A tractor changes its track on telescopic tubes. The inner tube's end needs a closure that holds a plastic bearing cap.

- Tube: 127 mm outside, 101.6 mm inside, weldable steel, cut square.
- The cap slips over the tube with a bore of 127.8 mm and sits against the closure's outer face. Its crown is 15 mm thick, with a 32 mm vent in the middle and three holes for M10 on a 70 mm circle.
- Bolts are M10 × 30 on washers 2.5 mm thick.
- The cap's skirt takes the side load. The closure only has to stop the cap being dragged off, with up to 8 kN along the tube.
- The cap works like a piston in a closed outer tube over 600 mm of travel, so air must get through into the inner tube.
- Needed: 40 a year.

This is a disc welded on the tube's end. It is laser-cut from 12.7 mm S355, which welds to the tube without trouble.

The thickness follows from the bolts. After the washer and the crown, an M10 × 30 has 12.5 mm left, and that fits the plate almost exactly. Three bolts share 8 kN, under 3 kN each, so threads in the plate are enough. They lie well inside the tube's bore, and nothing is in the way behind them.

The disc is 119 mm across, 4 mm smaller than the tube all round. That ledge takes the weld and keeps it inside the cap's bore. A larger disc would push the bead out to where the skirt has to slide on.

A 20 mm hole in the middle lets the air pass as the tube moves.

The part in build123d (millimetres):

```python
"""Tube end."""

import math
from collections import namedtuple
from build123d import *

T13 = 12.7
Pipe = namedtuple("Pipe", "d wall")
INNER_TUBE = Pipe(127, 12.7)
PISTON_CIRCLE = 70


def along(start, angle, distance):
    return (start[0] + distance * math.cos(math.radians(angle)), start[1] + distance * math.sin(math.radians(angle)))


def circle_of(diameter, count, at=(0, 0), start=0):
    return [along(at, start + 360 * k / count, diameter / 2) for k in range(count)]


def pierce(d, *points):
    """Round holes in the sketch that is being drawn."""
    with Locations(*points):
        Circle(d / 2, mode=Mode.SUBTRACT)


with BuildPart() as end:
    with BuildSketch():
        Circle(INNER_TUBE.d / 2 - 4)
        pierce(20, (0, 0))
        pierce(10, *circle_of(PISTON_CIRCLE, 3))
    extrude(amount=T13 / 2, both=True)

result = end.part
```
